Mains parts and a motor stand behind an incubator cabinet and need a removable cover, 1,200 a year.

Datum: x from the middle seen from the front, y back from the cabinet's front, z up from its underside.

- The cabinet is 530 mm high. Its side walls have outer faces at x ±534 and end at y 616. Its floor reaches back to y 723.
- Screw pilots for 3.5 mm tapping screws: both sides, y 600, z 50 and 480.
- The motor and its plate reach y 712 when set fully back.
- At the back, at (x, z): a snap-in mains inlet, cut-out 28 × 48 mm, for 1 mm sheet, at (−380, 250); an M4 earth stud, pressed into the cover, at (−470, 250); a 12 mm drain tube at (−188, 10.5); 16 mm air tubes at (0, 470) and (−472, 450).
- Motor and supply heat must escape; a finger must not get in.
- Other decks stand above and below. Overall depth at most 800 mm.

One U-shaped sheet covers back and both sides with two bends and comes off with four screws. The inlet's catches need 1 mm sheet, which is also enough for a cover that carries little else. DC01 folds well and is powder-coated.

The back stands at y 725, so its inner face clears the cabinet's floor by 1 mm and the motor plate by 12 mm. The sides run forward to y 570 and lap the cabinet walls by 46 mm, which gives the screws at y 600 metal on both sides. The 4 mm holes let the screws find their pilots.

A cover as high as its deck, 530 mm, leaves no gap to the covers above and below: it can jam or scrape between them. So this one is 528 mm high, from z 1 to z 529. That leaves 2 mm between covers and keeps the lowest one 1 mm off the incubator's base.

The incubator misses its overall depth of 800 mm. The door's grip stands 143 mm before the cabinet's front, which makes 868 mm to the cover's back and 893 mm to the end of the drain tube at y 750. The cover can't make this up, as the cabinet's floor is only 1 mm in front of it. The door must be redrawn with a flat front and a sunk grip, no more than 50 mm before the cabinet: 50 + 750 = 800 mm.

Each side has 45 slots of 15 × 6 mm, about 4,000 mm² in all. A 12 mm test finger can't enter a 6 mm slot. They begin at y 620, just behind the cabinet's walls, so none is blocked. With 90 like slots a piece, a turret punch with one slot tool is quick. Drain and air tubes get 2 mm over their diameters, because the cover is drawn straight back over them.

CAD program (build123d, mm):

```python
"""Rear cover."""

from build123d import *

WIDTH = 1070
DEPTH = 725
DECK_H = 530
COVER_GAP = 2  # between the covers of stacked decks, half of it at each end
SIDES = (-1, 1)
SKIN = 1
HALF = WIDTH / 2
CLEAR = 4
COVER_Y = 570
LAP_Y, COVER_SCREW_Z = 600, (50, 480)
VENT_Y, VENT_Z = 666, 138
DRAIN = (-188, 560)
DRAIN_D = 12
DRAIN_Z = (12.5, 10)
VENTS, VENT_D = [(0, 470), (-472, 450)], 16  # stale air leaves the duct, fresh air enters the chamber
INLET, INLET_CUT = (-380, 250), (28, 48)  # cut-out for an IEC 60320 C14 inlet module
EARTH = (-470, 250)
CUT = Mode.SUBTRACT


def across(x):
    """The plane of (y, z) at x."""
    return Plane.YZ.offset(x)


def upright(y):
    """The plane of (x, z) at y."""
    return Plane.XZ.offset(-y)


def on(plane, spots):
    return [plane.location * Pos(p) for p in spots]


def holes(plane, spots, d, depth=5):
    """Holes that reach depth to both sides of the plane."""
    with Locations(*on(plane, spots)):
        Cylinder(d / 2, 2 * depth, mode=CUT)


def slots(plane, spots, size, depth=5):
    with Locations(*on(plane, spots)):
        Box(*size, 2 * depth, mode=CUT)


def grid(middle, pitch, count):
    return [(middle[0] + p.position.X, middle[1] + p.position.Y) for p in GridLocations(*pitch, *count).local_locations]


def fold(plane, points, t, length, r=None):
    """Bent sheet: points are the corners of its right-hand face, the inner radius is r or else t."""
    corners, r = [Vector(p) for p in points], r or t
    ways = [(b - a).normalized() for a, b in zip(corners, corners[1:])]
    left = [way.rotate(Axis.Z, 90) for way in ways]
    with BuildSketch(plane) as strip:
        with BuildLine():
            a, b = corners[0], corners[0] + left[0] * t
            Line(a, b)
            for corner, m, n, way in zip(corners[1:], left, left[1:], ways):
                radii = (r + t, r) if m.cross(n).Z > 0 else (-r, -r - t)
                centre = corner + (m + n) / (1 + m.dot(n)) * radii[0]
                a, b = (TangentArc(Line(p, centre - m * radius) @ 1, centre - n * radius, tangent=way) @ 1 for p, radius in zip((a, b), radii))
            Polyline(a, corners[-1], corners[-1] + left[-1] * t, b)
        make_face()
    extrude(strip.sketch, length, dir=plane.z_dir)


with BuildPart() as cover:
    fold(Plane.XY.offset(COVER_GAP / 2), [(HALF, COVER_Y), (HALF, DEPTH), (-HALF, DEPTH), (-HALF, COVER_Y)], SKIN, DECK_H - COVER_GAP)
    for s in SIDES:
        slots(across(s * HALF), grid((VENT_Y, VENT_Z), (19, 10), (5, 9)), (15, 6), 2)
        holes(across(s * HALF), [(LAP_Y, z) for z in COVER_SCREW_Z], CLEAR)
    slots(upright(DEPTH), [INLET], INLET_CUT)
    holes(upright(DEPTH), [EARTH], 4)
    holes(upright(DEPTH), [(DRAIN[0], DRAIN_Z[1] + 0.5)], DRAIN_D + 2)
    holes(upright(DEPTH), VENTS, VENT_D + 2)

result = cover.part
```
